This part closes the open end of the camera drum on a ground robot's mast and carries the drum's three M16 connectors. The drum is 176 mm across; its end ring has four M4 threads at 66 mm radius, on the diagonals, and is open inside 78 mm radius apart from a pad at each thread. Each connector has a 21 mm flange outside and a nut inside that measures 24 mm over its corners. The leads inside the drum run 52 mm above its axis. The drum tilts from −30° to +60° with a cable hanging from one connector, outdoors. Servicing means taking this part off. Yearly need: 100.

It carries a few connectors and the pull of a hanging cable, so a flat disc will do. I cut it by laser from 3 mm 5052 and paint it; the sheet is stiff enough for tightening the connectors and does not rust.

The disc is 176 mm across, flush with the drum. Four 4.5 mm holes at 66 mm radius take the M4 screws, so it comes off with one key.

The connectors need 16.3 mm holes. I put all three in the upper half, two about 60 mm above the axis, near the leads' own height, and one at 30 mm, which keeps the wires short. Their centres are at least 32 mm apart, so 24 mm nuts leave room for a spanner. The outermost nut corner reaches 74 mm radius, inside the ring's 78.

The model, in build123d:

```python
"""Drum cap."""

import math
from build123d import *

SHEET = 2
DRUM_R = 88
DRUM_SCREW_R = 66
CAP_T = 3
CAP_PLUGS = ((-18, 58), (14, 60), (2, 30))
CLEAR = {3: 3.4, 4: 4.5, 5: 5.5, 6: 6.6, 8: 9, 10: 11}


def sin(degrees):
    return math.sin(math.radians(degrees))


def cos(degrees):
    return math.cos(math.radians(degrees))


def polar(r, degrees):
    return r * cos(degrees), r * sin(degrees)


def ring(r, count, start=0, z=0):
    return [Pos(*polar(r, start + 360 * k / count), z) for k in range(count)]


def holes(places, d, depth=SHEET + 1):
    with Locations(*places):
        Hole(d / 2, depth)


def post(d, z0, z1, at=(0, 0), mode=Mode.ADD):
    with Locations((*at, (z0 + z1) / 2)):
        Cylinder(d / 2, abs(z1 - z0), mode=mode)


CAP_SCREWS = ring(DRUM_SCREW_R, 4, 45)

with BuildPart() as part:
    post(2 * DRUM_R, 0, CAP_T)
    holes(CAP_SCREWS, CLEAR[4], CAP_T)
    holes([Pos(*at) for at in CAP_PLUGS], 16.3, CAP_T)

result = part.part
```
